Therapists set how much of the patient's arm weight the machine carries by drawing an M8 screw along a bar. The screw can't turn; your part turns on it, by hand, often in gloves.

It sits in a bore of 14 mm diameter, 10 mm deep, whose floor is the datum; the screw comes through an 8.5 mm hole there. An M3 set screw enters the bore from the side, 5.5 mm from the floor, and can keep your part in. The screw pulls towards the floor with up to 590 N. Its head is 13 mm across and 8 mm high and points outwards. At the weakest setting the head's underside must come to rest 15 mm from the floor; from there it travels 76 mm outwards. A moving link passes 13 mm beside the axis, and the end of its pivot comes as near as 36 mm to the floor. Wiped daily; 200 a year.

The part is a nut with a grip. Brass runs well on a stainless screw without seizing; it is turned and tapped, and nickel plating stands the wiping.

A neck of 13.9 mm turns in the bore and bears on its floor with about 74 mm², so 590 N gives 8 MPa. The wide part starts at 10.5 mm, half a millimetre clear of the housing, so only the neck's end rubs. A groove 3.2 mm wide and 1.2 mm deep at 5.5 mm takes the set screw's tip, which keeps the knob in and lets it turn.

The thread is 11 mm long. Beyond it the hole is bored out to 9.5 mm for 4 mm, and then a 14 mm counterbore swallows the screw's head; its floor, at 15 mm, is the stop at the weakest setting. The head reaches it only because of the relief: even a fully threaded screw can lack full thread for three pitches under its head, so with thread right up to the counterbore the knob could jam up to 3.75 mm short.

The grip is 25 mm across, which passes the link by 0.5 mm, and has eight flutes 1.5 mm deep for gloved fingers. It ends at 28 mm, 8 mm short of the pivot.

CAD program (build123d, mm):

```python
"""Support knob. The setting screw's nut."""

import math
from build123d import *

LEAD = 0.5


def pm(a, about=0):
    return about - a, about + a


BAR_END = 184
LEVER_ENDS = (48, 124)
GUIDE_X = (45, 170)
GUIDE_WEB = 4
SLIDER_L = 30
SLIDER_PIN = 7
SLIDER_THREAD = 12
SETTING_D, SETTING_L, KNOB_D, KNOB_L, KNOB_NECK, KNOB_GROOVE = 8, 130, 25, 28, 14, 5.5
KNOB_X = GUIDE_X[1] + GUIDE_WEB
KNOB_THREAD = LEVER_ENDS[0] - SLIDER_PIN + SLIDER_L - SLIDER_THREAD + SETTING_L - KNOB_X  # the screw's head, sunk in the knob, ends the slider's travel
KNOB_RELIEF = (9.5, 4)  # diameter and depth; the screw may lack full thread for three pitches under its head


def path(points, closed):
    """Lines through (x, y) or (x, y, corner radius)."""
    corners, stops = [Vector(p[0], p[1]) for p in points], []
    for k, p in enumerate(points):
        here = corners[k]
        if len(p) > 2 and p[2] > 0:
            a, b = (corners[k - 1] - here).normalized(), (corners[(k + 1) % len(points)] - here).normalized()
            half = math.radians(a.get_angle(b)) / 2
            run, rise = p[2] / math.tan(half), p[2] / math.sin(half) - p[2]
            stops.append((here + a * run, here + (a + b).normalized() * rise, here + b * run))
        else:
            stops.append((here,))
    edges = []
    for k, stop in enumerate(stops):
        if len(stop) == 3:
            edges.append(Edge.make_three_point_arc(*stop))
        after = stops[(k + 1) % len(stops)][0]
        if (closed or k < len(stops) - 1) and (after - stop[-1]).length > 1e-5:
            edges.append(Edge.make_line(stop[-1], after))
    return Wire(edges)


def outline(points, plane=Plane.XY):
    """A sketch through (x, y) or (x, y, corner radius)."""
    area = sum(a[0] * b[1] - a[1] * b[0] for a, b in zip(points, points[1:] + points[:1]))
    return plane * Face(path(points if area > 0 else points[::-1], True))


def section(points):
    """Half the section of a round piece, through (radius, z), (radius, z, chamfer) or (radius, z, 0, corner radius)."""
    out = []
    for k, p in enumerate(points):
        if len(p) == 3:
            here = Vector(p[0], p[1])
            for other in (points[k - 1], points[(k + 1) % len(points)]):
                out.append(tuple(here + (Vector(other[0], other[1]) - here).normalized() * p[2])[:2])
        else:
            out.append((p[0], p[1], *p[3:]))
    return outline(out, Plane.XZ)


def level(z):
    return Plane.XY.offset(z)


bore, neck, face, (near, far) = SETTING_D / 2, KNOB_NECK / 2 - 0.05, BAR_END - KNOB_X + LEAD, pm(1.6, KNOB_GROOVE)
with BuildPart() as knob:
    revolve(section([(bore, 0), (neck, 0, LEAD), (neck, near), (neck - 1.2, near), (neck - 1.2, far), (neck, far), (neck, face), (KNOB_D / 2, face, LEAD),
                     (KNOB_D / 2, KNOB_L, LEAD), (7, KNOB_L), (7, KNOB_THREAD), (KNOB_RELIEF[0] / 2, KNOB_THREAD),
                     (KNOB_RELIEF[0] / 2, KNOB_THREAD - KNOB_RELIEF[1]), (bore, KNOB_THREAD - KNOB_RELIEF[1])]), Axis.Z)
    with BuildSketch(level(face)):
        with PolarLocations(KNOB_D / 2 + 2, 8):
            Circle(3.5)
    extrude(amount=KNOB_L, mode=Mode.SUBTRACT)

result = knob.part
```
